- Carries one pole's pair of contact blades on the turning shaft of an earthing switch.
- Datum: the shaft's axis. The shaft is bright mild steel, 30 mm in diameter, and turns 90°.
- Blades: two copper bars 30 × 5 mm, one on each side, each with 8.2 mm holes at 45 and 70 mm from the axis. Their inner ends lie 30 mm from it.
- The blades close over a fixed tongue 6 mm thick, 200 to 235 mm from the axis.
- Load: 60 N·m on the shaft, at worst all through one pole.
- Current flows only in a fault, and fuses ahead of the switch limit it. It passes from the poles to the shaft, and leaves through the lug of one end pole, where a blade carries the braid to earth.
- Dry cubicle with occasional condensation.
- 900 a year; three on each shaft.

The blades must straddle a 6 mm tongue, so the lug between their roots is 6 mm thick too and holds them parallel.

It is a tapered lever of S235, laser-cut, with a 30.1 mm bore to slide along the shaft before welding. Copper would conduct better but is hard to weld to the steel shaft. Steel is acceptable because the fuses limit the fault current. Shaft and lugs are zinc-plated together.

The hub has a 24 mm radius, which leaves 9 mm of steel round the bore for the weld. The tip's radius is 14 mm, just inside the blades' width.

If one pole takes all 60 N·m, the tongue pushes with 300 N at 200 mm. At the first rivet hole the lug is about 35 mm wide and carries 46.5 N·m, or some 37 MPa. Two 8 mm rivets, 25 mm apart, keep the blades from turning on the lug.

The part in CadQuery (millimetres):

```python
"""Earthing lug."""

from math import acos, cos, degrees, radians, sin
import cadquery as cq


def polar(radius, angle, centre=(0, 0)):
    return centre[0] + radius * cos(radians(angle)), centre[1] + radius * sin(radians(angle))


TERMINAL_T = 6
EARTH_BLADE_RIVETS = (45, 70)
SHAFT_D = 30


def lever(length, hub, tip, thickness):
    """A link or crank along x, from a round end of radius hub at the origin to one of radius tip."""
    lean = degrees(acos((hub - tip) / length))
    return (
        cq.Workplane("XY")
        .moveTo(*polar(hub, lean))
        .threePointArc((-hub, 0), polar(hub, -lean))
        .lineTo(*polar(tip, -lean, (length, 0)))
        .threePointArc((length + tip, 0), polar(tip, lean, (length, 0)))
        .close()
        .extrude(thickness / 2, both=True)
    )


lug = lever(EARTH_BLADE_RIVETS[1], 24, 14, TERMINAL_T)
lug = lug.cut(cq.Workplane("XY").circle((SHAFT_D + 0.1) / 2).extrude(TERMINAL_T, both=True))
lug = lug.cut(
    cq.Workplane("XY")
    .pushPoints([(x, 0) for x in EARTH_BLADE_RIVETS])
    .circle(8.2 / 2)
    .extrude(TERMINAL_T, both=True)
)

result = lug
```
